- Carries a small drum winch that hangs under a sailboat's deck with its drum on top.
- Deck: 3.5 mm glassed plywood, soft in its core, and it rots if water gets into a cut edge. Its opening here is 46.2 mm across, centred on the winch's shaft.
- Winch: a round boss 12 mm across on the shaft's axis, and two M3 threads, 9 mm deep, 17 mm to port and starboard of it.
- The drum turns 4 mm above the deck's top, so nothing may stand proud.
- At stall the winch gives 2 N m, and the line pulls 120 N sideways up to 14 mm above the deck.
- Spray and standing sea water on top; sun.
- 10 pads a year.

Screws clamped through thin plywood would crush it and let water into the core. A solid disc let into the deck avoids both. I turn it from phenolic laminate bar and part it off; the screw holes are drilled in a jig, and it is painted.

The upper part is 46 mm across and as deep as the deck, so it finishes flush. Below, a flange of 68 mm, 1.5 mm thick, is glued under the deck. That ring has almost 2,000 mm² of bond to take the line's pull and the tilt that goes with it. Epoxy also fills the 0.1 mm gap round the upper part, and seals the plywood's cut edge.

The total is 5 mm, enough to sink two M3 heads below the drum; M3 × 10 screws then reach 5 mm into the winch. At 17 mm from the shaft the torque puts 2 / 0.034 = 59 N on each screw at stall. Half the line's pull can add 60 N, so a screw sees at most 119 N across it, which an M3 bears easily. A 12.2 mm centre hole fits closely round the boss and centres the winch. Sea water would pass that gap and the screw holes into the hull, so the winch and its screws are bedded in a sealant that can be cut.

The model, in CadQuery:

```python
"""Winch pad."""

import cadquery as cq

DECK_CORE, DECK_SKIN = 3, 0.25  # plywood, with 200 g/m2 glass cloth in epoxy on each face
DECK_T = DECK_CORE + 2 * DECK_SKIN
GLUE = 0.1  # gap round the winch's boss, filled with sealant
WINCH_SCREWS = [(0, -17), (0, 17)]
WINCH_BOSS = 12
WINCH_PAD_D, WINCH_PAD_FLANGE, WINCH_PAD_T = 46, 68, DECK_T + 1.5  # solid laminate, let into the deck under the drum
M3_CLEAR = 3.4
M3_SINK = 6.72

WINCH_PAD_OUTSIDE = [(WINCH_PAD_D / 2 - 0.3, 0), (WINCH_PAD_D / 2, -0.3), (WINCH_PAD_D / 2, -DECK_T), (WINCH_PAD_FLANGE / 2, -DECK_T), (WINCH_PAD_FLANGE / 2, -WINCH_PAD_T)]

bore = WINCH_BOSS / 2 + GLUE

disc = (
    cq.Workplane("XZ")
    .polyline([(bore, 0), *WINCH_PAD_OUTSIDE, (bore, -WINCH_PAD_T)])
    .close()
    .revolve(360, (0, 0, 0), (0, 1, 0))
    .copyWorkplane(cq.Workplane("XY"))
    .pushPoints(WINCH_SCREWS)
    .cskHole(M3_CLEAR, M3_SINK, 90)
)

result = disc
```
